A guard door on a sorting machine needs its pane: one per machine, 12 a year. Behind it steel rollers of 12 g run at up to 3 m/s, and lamps flash about ten times a second while people work beside the machine.

- The door frame is made of slotted profiles. Its clear opening is 614 mm wide and 382 mm high.
- The slots face inward all round; they are 6.2 mm wide and 9.5 mm deep.
- The pane is lowered into the frame before the top profile closes it, and is held by the slots alone.
- It must bear a push of 100 N in the middle without leaving a slot, and stop a stray roller.
- The hall is at 10 to 35 °C. People must be able to see in.

A roller may fly, so the pane is polycarbonate and not acrylic; a tint dims the flashes. The slots are 6.2 mm wide, and 6 mm sheet fits them without a seal, but not every sheet: at the usual ±5% it may be 6.3 mm thick. Measure it before routing, and use none over 6.1 mm.

Routed to 631 x 399 mm, the pane reaches 8.5 mm into each slot and leaves 1 mm at each slot's floor. Over 25 K it grows by 631 x 0.00007 x 25 = 1.1 mm, within the 2 mm across the width. It stands on the lower slot's floor, so the top edge still has 7.5 mm of grip.

At 100 N in the middle it bows about 0.172 x 100 x 382² / (2,350 x 6³) = 5 mm. That draws the edges in by about 0.2 mm, far from letting go.

The corners are cut off at 17.5 mm. There are no holes.

The part in build123d (millimetres):

```python
"""End door pane."""

from build123d import *

bar = 60
frame_d = 800
sill_z = 820
mid_z = 1330
bay_d = frame_d - 2 * bar
pane_t = 6
pane_grip = 8.5
door_gap = 4
hinge_gap = 3
end_door_w, end_door_z = bay_d - 2 * hinge_gap, sill_z + door_gap
end_door_h = mid_z - bar - door_gap - end_door_z
Z = Vector(0, 0, 1)
CUT = Mode.SUBTRACT


def rod(at, d, length):
    return at * Solid.make_cylinder(d / 2, length)


def bores(places, d, depth):
    """Holes that go in against each place's Z."""
    return [rod(at * Pos(0, 0, -depth), d, depth) for at in places]


def on_top(points, z):
    return [Pos(x, y, z) for x, y in points]


def flat_piece(shape, t, *holes):
    """A plate on XY; holes are pairs of a diameter and its centres."""
    with BuildPart() as plate:
        extrude(shape, t, dir=Z)
        for d, centres in holes:
            add(bores(on_top(centres, t), d, t), mode=CUT)
    return plate.part


w = end_door_w - bar
h = end_door_h - bar

with BuildSketch() as shape:
    Rectangle(w + 2 * pane_grip, h + 2 * pane_grip)
    chamfer(shape.vertices(), 2 * pane_grip + 0.5)

result = flat_piece(shape.sketch, pane_t)
```
